Two spring-loaded lip seals sit one behind the other in a 16 mm bore on a 6 mm shaft, with grease between them, in an underwater thruster. Something must hold them apart: from the back of the first seal, the second begins at 1.5 mm, with a firm rim from 13 to 16 mm in diameter and a soft lip inside it that reaches 9 mm across. The outer seal can lean on this piece with the force of 5 bar of water, about 90 N; make 1,000 a year.

A plain ring does this job. I turn it from acetal rod, which does not corrode or mind grease, and which cannot scratch the aluminium bore.

Its 15.9 mm outside drops into the 16 mm bore by hand, and its length fills the 1.5 mm between the seals. The 9.5 mm bore clears the second seal's 9 mm lip, so the lip stays free to follow the shaft, and it leaves an open chamber for the grease. The ring meets the firm rim over its whole width from 13 mm outward: 90 N on about 66 mm² is 1.4 MPa, which acetal carries easily. One outer edge is broken.

The model, in CadQuery:

```python
"""Seal spacer. Keeps the grease chamber open between the seals"""

import cadquery as cq

edge_break = 0.2
seal_w = 5
seal_xs = (36, 42.5)
spacer_d, spacer_bore = 15.9, 9.5

spacer_x = seal_xs[0] + seal_w
spacer_l = seal_xs[1] - spacer_x

spacer = (
    cq.Workplane("XY")
    .circle(spacer_d / 2)
    .circle(spacer_bore / 2)
    .extrude(spacer_l)
    .faces("<Z")
    .edges(cq.selectors.RadiusNthSelector(-1))
    .chamfer(edge_break)
)

result = spacer
```
